- Finger grip that turns a pipette's volume lock. Heights in mm from the lock screw's shoulder, on which it seats.
- Lock screw: a ring of eight fingers, Ø11.1 outside, up to 7.5, with 1.6 slits between them. Barbs, Ø11.9, have their undersides at 6.45. Its thread start is random, yet the grip should end near straight across (0°–180°) when locked.
- Sleeve round it: M16 × 2 thread, crests Ø13.8, top at 4.6. A track of 9.4 outer radius, floor at 0.8, runs from 210° to 380°. Its end must stop unlocking 60° past straight across; another 60° the other way is kept for wear.
- Body: top at 7.0, with a Ø21 well below.
- Plunger button: its stem, up to Ø10.5, sinks through the middle; its rim comes down to 17.3.
- Locking torque: about 150 N mm, estimated.
- Alcohol wipes. 50,000 a year.

Fingers need leverage above the body, while the joint and stop lie below its top. So a narrow hub reaches down and two wings spread above.

- **Wings:** 29 mm across, starting 0.6 mm above the body and rising to 12.7 mm at their ends. At 13.5 mm radius, 150 N mm takes 150 / (2 × 13.5) = 5.6 N from each finger. The 60° kept for wear lowers the wings by 2 × 60 / 360 = 0.33 mm, and a wing fitted 23° short of straight across can sink by 2 × 83 / 360 = 0.46 mm. A gap of 0.3 mm would be used up, and a wing that rests on the body no longer tightens the lock.
- **Hub:** Ø13.4 at its foot, inside the sleeve's thread crests.
- **Joint:** eight keys, 1.1 mm wide at the foot, enter the slits. They allow a position every 45°, so the wing ends within 23° of straight across, give or take 2° of play in the slits. The barbs snap over a shoulder at 6.2 mm, with 0.25 mm to spare. To pass the socket, Ø11.2 at the shoulder, each finger bends in by (11.9 − 11.2) / 2 = 0.35 mm, which narrows the slits by 2 × 0.35 × sin 22.5° = 0.27 mm, to 1.33. With their draft the keys are 1.23 wide there, and pass. Keys 1.3 wide at the foot would be 1.43 there, 0.1 too much, and jam the snap.
- **Stop lug:** the 170° track less two travels of 60° leaves 50° for the lug.
- **Bore:** Ø12 above the shoulder, clear of the button's stem.

Acetal is tough. The sleeve is acetal too, a pair that squeaks and wears if it runs dry under load, but the lug has 0.2 mm of room in the track and presses only on its end. Two mould pins meet at the shoulder, so the undercut needs no slide.

The model, in build123d:

```python
"""Lock wing. z = 0 is the underside of its disc, 5.5 above the lock screw's shoulder.

LOCK_THREAD, SNAP_Z and WING_Z are heights above the end of the pipette's shaft.
"""

from build123d import *

ON_BASE = (Align.CENTER, Align.CENTER, Align.MIN)
LOCK_D = 16
LOCK_THREAD = (204, 211)
LOCK_NECK = 11.1
LOCK_BORE = 12
SNAP_Z = 217.2
WING_HUB = 13.4  # it seats on the lock screw, inside the crests of the sleeve's thread
LOCK_KEYS, LOCK_KEY = 8, 1.6  # the wing goes on straight across once the lock is tight
WING_Z, WING_D, WING_H, WING_SLOPE = 216.5, 18.6, 4, 9
WING_R, WING_W, WING_FROM, WING_TIP = 14.5, 5, 2.1, 7.2  # the wings stay clear of the body as the lock wears
LUG_AT = -90
LUG_ANGLE = 50
LUG_H = 3.8

seat, snap = LOCK_THREAD[1] - WING_Z, SNAP_Z - WING_Z
with BuildPart() as wing:
    with BuildSketch(Plane.XY.offset(WING_FROM)) as plan:
        Circle(WING_D / 2)
        Rectangle(2 * WING_R - 2, WING_W - 2.4)
        fillet(plan.vertices().filter_by_position(Axis.X, 2 - WING_R, WING_R - 2).filter_by_position(Axis.Y, -WING_W, WING_W), 5)
    extrude(amount=WING_H, taper=1)
    Cylinder(WING_D / 2, WING_FROM, align=ON_BASE)
    split(bisect_by=Plane.XY.offset(WING_H).rotated((-WING_SLOPE, 0, 0)), keep=Keep.BOTTOM)
    with BuildSketch(Plane.XY.offset(WING_FROM)), Locations((WING_R, 0)):  # the wings rise to their ends
        Rectangle(8, WING_W, align=(Align.MAX, Align.CENTER))
    with BuildSketch(Plane.XY.offset(WING_TIP)), Locations((WING_R - 0.3, 0)):
        Rectangle(2, 1.2, align=(Align.MAX, Align.CENTER))
    mirror(loft(), about=Plane.YZ)
    with Locations((0, 0, seat)):
        Cone(WING_HUB / 2, WING_HUB / 2 + 0.06, -seat, align=ON_BASE)
    with Locations((0, 0, snap)):
        Cone(LOCK_BORE / 2, LOCK_BORE / 2 + 0.1, WING_TIP, align=ON_BASE, mode=Mode.SUBTRACT)
    with BuildSketch(Plane.XY.offset(seat)):  # socket and keys
        Circle(LOCK_NECK / 2 + 0.11)
        with PolarLocations(LOCK_NECK / 2, LOCK_KEYS):
            Rectangle(1.4, LOCK_KEY - 0.5, mode=Mode.SUBTRACT)  # the slits narrow while the barbs snap in
    extrude(amount=snap - seat, taper=0.6, mode=Mode.SUBTRACT)
    with BuildSketch(Plane.XZ.rotated((0, 0, LUG_AT))), Locations((LOCK_D / 2 + 0.1, 0)):  # stop lug
        Rectangle((WING_D - LOCK_D) / 2 - 0.2, LUG_H, align=(Align.MIN, Align.MAX))
    revolve(axis=Axis.Z, revolution_arc=LUG_ANGLE)

result = wing.part
```
